This small stop rides in our hand pump's sleeve and limits the dose by hitting a fixed collar. Radii are from the pump's axis, heights from the pointer's centre.

The collar's flat underside reaches out to radius 12.4 mm and must be met 8 mm above the pointer's centre, with up to 40 N. Inside is a jacket of radius 10.2 mm.

The stop locks into a toothed bar: face at radius 13.15 mm, notches 0.45 mm deep at 1.263 mm pitch. The bar's window is 4.6 mm wide and 68.8 mm long, and its ends must limit travel to 56.8 mm. The sleeve's slot is equally wide.

Outside, a pointer fills the slot from radius 15.6 mm and has a 4.2 mm hole. On it, at 19.3 mm, bears a knob threaded M4 x 1, 9.5 mm deep. Three quarters of a turn must free the teeth. Ethanol wipes. 3,000 a year.

The knob moves this block 0.75 mm in three quarters of a turn, enough to free teeth 0.45 mm high. Its back is at radius 11.1 mm, which leaves 0.9 mm to the jacket for that movement. There it still overlaps the collar by about 8.7 mm², so 40 N bears at 4.6 MPa.

The body is 8 mm wide and 16 mm tall, so twelve teeth share the load. Their slopes turn 40 N into a push inward of 40 x 0.63 / 0.45 = 56 N. The M4 stud has about 6 mm² at its root and carries that at 9 MPa. Glass-filled polypropylene takes it, and block and stud are moulded in one, the thread in an unscrewing sleeve.

The neck is 4.4 mm wide and 12 mm tall: 68.8 less 12 gives the 56.8 mm of travel. It ends at radius 15.3 mm, short of the pointer, so the teeth seat first.

The part in CadQuery (millimetres):

```python
"""Stop block."""

from math import pi
import cadquery as cq

BORE = 14.2
PER_ML = 1000 / (pi * BORE**2 / 4)
STEP = 0.2 * PER_ML
JACKET_D = 20.4
SLOT_W = 4.6
TOOTH_TIP = 13.15
TOOTH_H = 0.45
STOP_HALF = 8
NECK_HALF = 6
STUD_M = 4
STUD_FROM = 15.3
STUD_TO = 27
STOP_ROOM = 0.9
STOP_BACK = JACKET_D / 2 + STOP_ROOM


def teeth(z, first, last, back):
    # A toothed side view, from tooth first to tooth last about z, closed at the radius back
    line = [(-TOOTH_TIP - TOOTH_H * (i % 2), z + i * STEP / 2) for i in range(2 * first, 2 * last + 1)]
    return cq.Workplane("YZ").polyline([(-back, line[0][1]), *line, (-back, line[-1][1])]).close()


# Its teeth lie in the bar's, its neck in the bar's window, and its top meets the collar
block = teeth(0, -7, 7, STOP_BACK).extrude(4, both=True)
block = block.intersect(cq.Workplane("XY").box(8, 40, 2 * STOP_HALF))

neck = (
    cq.Workplane("XZ")
    .workplane(offset=STOP_BACK)
    .rect(SLOT_W - 0.2, 2 * NECK_HALF)
    .extrude(STUD_FROM - STOP_BACK)
)
stud = (
    cq.Workplane("XZ")
    .workplane(offset=STUD_FROM)
    .circle(STUD_M / 2)
    .extrude(STUD_TO - STUD_FROM)
)

result = block.union(neck).union(stud)
```
